Oil is poured into a transformer's conservator through an opening on top of its drum, which is 480 mm outside with a 3 mm wall, and this part forms that opening. It stands upright in a round hole of 42.3 on the crown and takes a bought M42 x 2 pipe cap, 52 across, whose seal lies on the part's upper end, 36 above the crown, and whose skirt reaches 16 down from there. Two hundred a year are needed; the place is outdoors, the joint with the drum must be oil-tight, and the cap must go on and off by spanner for the whole life of the transformer.

The cap asks for an M42 x 2 male thread and a flat end, so the neck is a length of steel tube, 42 outside with a 5 wall, sawn square and threaded. S235 welds readily to the drum. The thread cuts about 1.2 into the wall and leaves 3.8 under its root, ample for a cap tightened by spanner.

It is 44 long: 36 above the crown and 8 below. The drum curves away beneath it, so at the neck's sides the inner surface lies 3.9 below the crown. With 8 the square end passes right through the wall everywhere, and the tube needs no curved cut to fit the drum.

The thread is 20 long, 4 more than the cap's skirt, so the cap comes down on its seal before the thread runs out. That leaves 16 of plain tube above the drum for the weld. A 1.5 chamfer at the top leads the cap on.

CAD program (build123d, mm):

```python
"""Filler neck, upright, with its lower end on z = 0; the drum's crown is at z = 8."""

from build123d import *

CAP_PITCH = 2
FILLER_D = 42
FILLER_H = 36
NECK_WALL = 5
SOCKET_IN = 8


def lead_in(pitch):
    """The chamfer at a thread's start, which goes below its root."""
    return round(0.75 * pitch, 1)


def ring(d, bore, h, holes=()):
    """A disc, ring or tube on z = 0."""
    with BuildPart() as part:
        with BuildSketch():
            Circle(d / 2)
            if bore:
                Circle(bore / 2, mode=Mode.SUBTRACT)
            for x, y, hole in holes:
                with Locations((x, y)):
                    Circle(hole / 2, mode=Mode.SUBTRACT)
        extrude(amount=h)
    return part.part


d = FILLER_D
wall = NECK_WALL
length = FILLER_H + SOCKET_IN

with BuildPart() as part:
    add(ring(d, d - 2 * wall, length))
    chamfer(part.edges().group_by(Axis.Z)[-1].sort_by(SortBy.RADIUS)[-1], lead_in(CAP_PITCH))

result = part.part
```
